- Lets coolant back into a vented 2.65-litre reservoir through its floor. The returning stream must neither break the surface nor run straight to the pump's suction hole, which is in the same floor, 72 mm away.
- Reservoir floor: flat PP, 3 mm thick, with a round 18 mm hole. The part goes in from below, and the joint must stay tight for life.
- Hose: 12 mm bore, 18 mm outside. It comes up vertically, ends 9 mm below the floor's underside and needs 20 mm of tail.
- A steel deck lies 5 mm below the floor, with a 32 mm hole on the same axis.
- Flow is 3 l/min of half water, half ethylene glycol at -5 to 50 °C. The chiller shuts down before 70 °C.
- 2,000 a year.

The coolant arrives upwards at 50 cm³/s through an 8.5 mm bore, or 50 / 0.567 = 88 cm/s. Left alone, that jet would rise towards the surface. A plate on two legs therefore stands across it, with its underside 16 mm above the reservoir's inside floor, and turns it out through two opposite windows 12 mm wide. With one leg turned towards the suction hole, both streams leave at right angles to it.

Plate and legs stay within 18 mm, so they pass through the hole from below. Outside, a 26 mm flange gives a ring 4 mm wide for hot-plate welding. That is why the part is PP, like the reservoir.

The tail is 12 mm with a 13 mm bead, which stretches the hose.

It is injection moulded. The mould halves meet in the windows, and the bore widens to 9 mm at the tail so that the core pin draws out there.

CAD program (OpenSCAD, mm):

```openscad
// Return spigot. A plate on two legs turns the returning jet aside, along the reservoir's floor
// z = 0 is the underside of that floor, and z points down, from the plate to the hose tail.

$fn = 96;

DRAFT = 1;
TANK_WALL = 3;
SPIGOT_HOLES = [25, 18];
SPIGOT_NECK = 7;
TANK_BORE = 8.5;
WELD_LAND = 4;
DEFLECTOR_H = 21;
BARB_D = 12;
BARB_L = 22;
eps = 0.01;

// A rectangular pad or window with rounded corners, which widens by the taper along its depth.
module pad(size, depth, radius, taper) {
    module slab(grow)
        linear_extrude(eps)
            offset(r = radius + grow)
                square([size[0] - 2 * radius, size[1] - 2 * radius], center = true);

    hull() {
        translate([0, 0, -eps]) slab(0);
        translate([0, 0, depth]) slab(depth * tan(taper));
    }
}

// An outline of [radius, z], revolved.
module turned(outline)
    rotate_extrude() polygon(outline);

// Outline of a beaded hose tail, from its root to its tip.
function barb(root, length = BARB_L, d = BARB_D) =
    let (r = d / 2, tip = root + length)
    [[r, root], [r, tip - 6], [r + 0.5, tip - 4], [r + 0.5, tip - 3], [r - 0.3, tip]];

// Outline of a spigot's root, whose flange is hot-plate welded to the reservoir.
function flanged(hole) =
    let (r = hole / 2)
    [[r, 0.1 - TANK_WALL], [r, 0], [r + WELD_LAND, 0.15], [r + WELD_LAND, 1.8]];

// Outline of a moulded bore, from its wide end to its narrow one.
function cored(bore, narrow, wide) =
    [[bore / 2 + abs(wide - narrow) * tan(DRAFT / 2), wide], [bore / 2, narrow]];

SPIGOT_TIP = SPIGOT_NECK + BARB_L;
RETURN_BORE = cored(TANK_BORE, -1, SPIGOT_TIP);

r = SPIGOT_HOLES[1] / 2 - 0.2;

module spigot()
    difference() {
        turned(concat(
            [[0, -DEFLECTOR_H - 0.4], [r, -DEFLECTOR_H]],
            flanged(SPIGOT_HOLES[1]),
            barb(2, SPIGOT_TIP - 2),
            RETURN_BORE,
            [[0, -1]]
        ));
        for (side = [0, 180])
            rotate([0, 0, side])
                translate([0, 0, 0.6 - DEFLECTOR_H / 2])
                    rotate([90, 0, 90])
                        pad([12, DEFLECTOR_H - 3], 10, radius = 1, taper = DRAFT);
    }

spigot();
```
